This plate is the floor of a robot's electronics box and joins it to four posts below; 20 a year. Datum: the axis of a scanner that hangs underneath on three M5 on a 70 mm circle. The posts stand at x = −122 and 151, y = ±169, each with two M5 threads 32 mm apart, lined up at 47 degrees toward the middle. Box walls, 12 mm thick and 530 mm long, stand on top at y = ±206, with M5 threads at x = −13 ±77 and −13 ±232; they press down with 200 N in all. Four units stand on top with 4.5 mm foot holes: computer (−178 ±70, 35 ±152), router (20 ±72, ±25), converter (20 ±57, 130 ±18) and relay (160 ±64, −100 ±40). Seven leads rise at (−55, −105) through a grommet for a 40 mm hole in 6 mm plate.

Everything here is holes in a flat plate, so I cut the blank by laser from 6061 and drill, tap and countersink it in a jig.

The grommet wants 6 mm, and that suits the threads: an M4 gets over eight turns, so the units screw straight in without nuts. An M5 countersink is 3.1 mm deep and leaves 2.9 mm below it.

The walls stand 37 mm outside the posts. If only 100 mm of plate on each side carries its 100 N, the stress is 3.7 N·m / 600 mm³ = 6 MPa.

The computer covers two post screws and the router covers the scanner's, so all of these are countersunk from above and lie flush. The walls are screwed from below, also flush. The plate is 560 x 468 mm, which leaves a 15 mm rim beyond the walls' ends and 22 mm outside them.

CAD program (OpenSCAD, mm):

```openscad
// Upper floor. The scanner's axis, the brief's datum, stands at x = 270, y = 0 here; z = 0 is the underside.

$fn = 96;
eps = 0.01;

SIDES = [-1, 1];
SUNK_SCREW = 5;
CLEARANCE = 5.5;
SUNK_HEAD = 2.24;  // ISO 10642, in screw diameters
UNIT_THREAD = 4;

function ring(diameter, count) = [for (k = [0 : count - 1]) diameter / 2 * [cos(360 * k / count), sin(360 * k / count)]];
function both(values) = [for (v = values, s = SIDES) s * v];
function grid(xs, ys) = [for (x = xs, y = ys) [x, y]];
function shifted(at, points) = [for (p = points) at + p];

POST_X = [148, 421];
POST_Y = 169;
POST_TURN = 47;
POST_SCREW_X = both([16]);
FLOOR_T = 6;
FLOOR_Y = 234;
FLOOR_RIM = 15;
FLOOR_R = 2;
BOX_X = -8;
BOX_L = 530;
BOX_Y = 200;
BOX_T = 12;
BOX_MID = BOX_X + BOX_L / 2;
BOX_FOOT_X = [for (x = both([77, 232])) BOX_MID + x];
GROMMET_AT = [215, -105];
GROMMET_HOLE = 40;
SCANNER_AT = [270, 0];
SCANNER_SCREWS = ring(70, 3);
COMPUTER_AT = [92, 35];
COMPUTER_SCREWS = grid(both([70]), both([152]));
ROUTER_AT = [290, 0];
ROUTER_SCREWS = grid(both([72]), both([25]));
CONVERTER_AT = [290, 130];
CONVERTER_SCREWS = grid(both([57]), both([18]));
RELAY_AT = [430, -100];
RELAY_SCREWS = grid(both([64]), both([40]));

// Each post stands edge on to the middle of the robot.
POST_SPOTS = [
    for (i = [0, 1], s = SIDES, x = POST_SCREW_X)
        let (turn = s * SIDES[i] * POST_TURN)
            [POST_X[i] + x * cos(turn), s * POST_Y + x * sin(turn)]
];
UNIT_SPOTS = concat(
    shifted(COMPUTER_AT, COMPUTER_SCREWS),
    shifted(ROUTER_AT, ROUTER_SCREWS),
    shifted(CONVERTER_AT, CONVERTER_SCREWS),
    shifted(RELAY_AT, RELAY_SCREWS)
);
WALL_SPOTS = grid(BOX_FOOT_X, both([BOX_Y + BOX_T / 2]));

module through_hole(d) {
    translate([0, 0, -eps])
        cylinder(d = d, h = FLOOR_T + 2 * eps);
}

// A countersunk hole with its head at z = 0, going up.
module sunk_hole() {
    head = SUNK_HEAD * SUNK_SCREW / 2;
    through_hole(CLEARANCE);
    translate([0, 0, -eps])
        cylinder(r1 = head + eps, r2 = SUNK_SCREW / 2, h = head - SUNK_SCREW / 2 + eps);
}

module floor_outline() {
    difference() {
        offset(r = FLOOR_R) offset(delta = -FLOOR_R)
            translate([BOX_X - FLOOR_RIM, -FLOOR_Y])
                square([BOX_L + 2 * FLOOR_RIM, 2 * FLOOR_Y]);
        translate(GROMMET_AT)
            circle(d = GROMMET_HOLE);
    }
}

difference() {
    linear_extrude(FLOOR_T)
        floor_outline();

    // posts and scanner, sunk from above
    for (p = concat(POST_SPOTS, shifted(SCANNER_AT, SCANNER_SCREWS)))
        translate([p[0], p[1], FLOOR_T])
            mirror([0, 0, 1])
                sunk_hole();

    // units; threads are plain, at their major diameter
    for (p = UNIT_SPOTS)
        translate(p)
            through_hole(UNIT_THREAD);

    // walls, sunk from below
    for (p = WALL_SPOTS)
        translate(p)
            sunk_hole();
}
```
